- Ties a delivery robot's four uprights and carries lidar arch, lid and latch. Datum: robot's middle, y rearward, mm.
- Uprights: M5 at (±140, −255) and (±140, 225).
- Arch feet: M5 at (±105, −276.5) and (±105, −263.5); 18 N m fore and aft on each.
- Lid hinges: M4 at (±77, 254) and (±77, 270). Lid arms and actuator dip through at x ±82 to ±105, y 212 to 240.
- Latch servo: M3 at (−5, −185) and (23, −185); pulls up 155 N.
- The bin, 298 × 345 with 25 corners, lifts through at (0, 27.5).
- Skin: M4 at (±70, −280), (±45, 266), (±158, −80) and (±158, 120).
- Lidar plugs need a 20 mm hole at (123.5, −275.5).
- M4: tray (±108, −166), cable bracket (−69, −165), (−85, −165), clips (−168, −35), (−168, 75). M3: camera (±16, −274). 12 mm: aerial (78, −222), lid switch (131, −163).
- Rain falling ahead of the bin leaves by 10 mm pipes at (±180, −163).
- 100 a year.

Nearly every load here comes in square to one level, through many small screws. A single flat plate answers that: 6.35 mm 6061-T6, laser-cut, then drilled and tapped in a jig and anodised. Folded sheet would be lighter, but too thin for the arch's moment without added ribs.

Each arch foot stands 38 mm from an upright, so its 18 N m crosses little plate before it reaches a post.

The bin's opening leaves 2 mm of play all round. It also leaves side lands only 25 mm wide, which is enough for the skin's screws. Ahead of the bin the plate widens from ±176 to ±194 mm. This gives a foam dam a flat seat, and brings both rain pipes inside it.

Slots let the lid's arms and the actuator dip through. Windows at front and rear take out plate that carries little, and the front one also passes cables.

The part in build123d (millimetres):

```python
"""Top frame."""

from build123d import *

BOTH = (1, -1)


def paired(*points):
    """Each point and its mirror image across the middle."""
    return [(s * u, v) for u, v in points for s in BOTH]


SHEET = 2.28
FRAME_PLATE = 6.35
LINK_PLATE = 7.94
CLEAR = {3: 3.4, 4: 4.5, 5: 5.5, 6: 6.6, 12: 12.3, 16: 16.2, 22: 22.3}
CLINCH = {3: (4.2, 6.3, 1.5), 4: (5.4, 7.9, 2), 5: (6.4, 8.7, 2)}  # shank, body, height
BOND = 0.1  # glue line
TUB_X = 125
TUB_Y = (-295, 252)
TUB_Z = (80, 205)
GASKET_SET = 1
DECK_Z = TUB_Z[1] + GASKET_SET
DECK_TOP = DECK_Z + SHEET
LIP_X, LIP_Y = TUB_X + 15, (TUB_Y[0] - 15, TUB_Y[1] + 15)
BUSH_FLANGE = 1
UPRIGHT_Y = (-255, 225)
UPRIGHTS = paired(*[(LIP_X, y) for y in UPRIGHT_Y])
FRAME_TOP, FRAME_X, FRAME_Y = 513, 176, (-290, 279)
FRAME_Z, FRAME_WINDOW = FRAME_TOP - FRAME_PLATE, ((-58, 58), (216, 250), 10)
TRAY_BACK = -151
TRAY_FEET = paired((108, TRAY_BACK - 15))
BIN_X = 149
BIN_Y = (-145, 200)
BIN_R = 25
BIN_PLAY = 2
BIN_MID = sum(BIN_Y) / 2
BIN_L = BIN_Y[1] - BIN_Y[0]
DAM_X = 194
DAM_Y = (-195, BIN_Y[0] + 1)
DAM_W = 8
RAIN_PIPES = paired((180, -163))
RAIN_PIPE_D = 10
BLOCK_H = 12
END_BLOCKS = {"Hood top block": ((-85, 85), (-330, -270), FRAME_Z - BLOCK_H, paired((70, -280))),
              "Hood foot block": ((-70, 70), (-360, -302), DECK_TOP, paired((55, LIP_Y[0]))),
              "Rear top block": ((-60, 60), (257, 320), FRAME_Z - BLOCK_H, paired((45, 266))),
              "Rear foot block": ((-70, 70), (259, 320), DECK_TOP, paired((55, LIP_Y[1])))}
SIDE_BLOCKS = {"top block": ((151.5, 230), (-96, 136), FRAME_TOP, [(158, -80), (158, 120)]),
               "front block": ((153, 230), (-260, -212), DECK_TOP, [(162, -236)]),
               "back block": ((153, 230), (214, 258), DECK_TOP, [(162, 238)])}
ARCH_Y = -270
ARCH_X = 105
ARCH_FEET = paired((ARCH_X, ARCH_Y - 6.5), (ARCH_X, ARCH_Y + 6.5))
LEAD_GROMMET, LEAD_HOLE = (123.5, -275.5), 20  # the lidar's plugs pass it
CAMERA_FEET = paired((16, -274))
AERIAL_AT = (78, -222)
HINGE = (262, 543)
HINGE_X = 82
HINGE_BLOCK_X = HINGE_X - BUSH_FLANGE - LINK_PLATE
HINGE_BLOCK_PITCH = 8
HINGE_FEET = paired(*[(HINGE_BLOCK_X + LINK_PLATE / 2, HINGE[0] + s * HINGE_BLOCK_PITCH) for s in BOTH])
ACTUATOR_X = 95
CLAW_Y = -165
SERVO_SCREWS = [(-5, -20), (23, -20)]
SERVO_X = (-12, 34)
SERVO_Y = (-37.2, -3.2)
SHEATH_X = -55
SHEATH_HOLES = [(-14, 0), (-30, 0)]
SHEATH_CLIPS = [(-168, y) for y in (-35, 75)]
LID_SWITCH = (131, -163)


def bore(points, d, start, end, plane=Plane.XY, mode=Mode.SUBTRACT):
    """Round holes at points of a plane, between two distances from it."""
    with Locations(*[Location(plane) * Pos(u, v, (start + end) / 2) for u, v in points]):
        Cylinder(d / 2, abs(end - start), mode=mode)


def rounded(points, radius):
    with BuildSketch() as outline:
        Polygon(*points, align=None)
        fillet(outline.vertices(), radius)
    return outline.sketch


def pad(us, vs, radius):
    """A rounded rectangle between two values on each axis."""
    return rounded([(us[0], vs[0]), (us[1], vs[0]), (us[1], vs[1]), (us[0], vs[1])], radius)


def about(centre, points):
    return [(centre[0] + u, centre[1] + v) for u, v in points]


def either(half, middle=0):
    return middle - half, middle + half


def bin_outline(inset):
    return pad(either(BIN_X - inset), either(BIN_L / 2 - inset), BIN_R - inset)


FRAME_NUTS_ABOVE = END_BLOCKS["Hood top block"][3] + END_BLOCKS["Rear top block"][3]
FRAME_NUTS_BELOW = paired(*SIDE_BLOCKS["top block"][3])
SHEATH_SCREWS = about((SHEATH_X, CLAW_Y), SHEATH_HOLES)
FRAME_TAPS = SHEATH_SCREWS + SHEATH_CLIPS


def dam_outline(inset):
    """A strip across the body, with a bay for the latch's servo."""
    room = DAM_W + 1 - inset
    with BuildSketch() as outline:
        add(pad(either(DAM_X - inset), (DAM_Y[0] + inset, DAM_Y[1] - inset), room + 1))
        add(pad((SERVO_X[0] - room, SERVO_X[1] + room), (CLAW_Y + SERVO_Y[0] - room, CLAW_Y), room + 1))
    return outline.sketch


with BuildPart() as frame:
    with BuildSketch():
        add(pad(either(FRAME_X), FRAME_Y, 30))
        add(dam_outline(0))
        with Locations((0, BIN_MID)):
            add(bin_outline(-BIN_PLAY), mode=Mode.SUBTRACT)
        for s in BOTH:  # goosenecks and actuator dip through
            add(pad((s * (HINGE_X - 5), s * (ACTUATOR_X + 14)), (BIN_Y[1] - 10, HINGE[0] - 16), 4), mode=Mode.SUBTRACT)
        add(pad((-62, 40), (-256, -212), 10), mode=Mode.SUBTRACT)  # the depth camera's lead
        add(pad(*FRAME_WINDOW), mode=Mode.SUBTRACT)
    extrude(amount=FRAME_PLATE)
    bore(UPRIGHTS + ARCH_FEET, CLEAR[5], 0, FRAME_PLATE)
    bore(TRAY_FEET + HINGE_FEET, CLEAR[4], 0, FRAME_PLATE)
    bore(about((0, CLAW_Y), SERVO_SCREWS), CLEAR[3], 0, FRAME_PLATE)
    bore(CAMERA_FEET, CLINCH[3][0], 0, FRAME_PLATE)
    bore(FRAME_NUTS_ABOVE + FRAME_NUTS_BELOW, CLINCH[4][0], 0, FRAME_PLATE)
    bore([AERIAL_AT, LID_SWITCH], CLEAR[12], 0, FRAME_PLATE)
    bore([LEAD_GROMMET], LEAD_HOLE, 0, FRAME_PLATE)
    bore(RAIN_PIPES, RAIN_PIPE_D + 2 * BOND, 0, FRAME_PLATE)
    bore(FRAME_TAPS, 4, 0, FRAME_PLATE)

result = frame.part
```
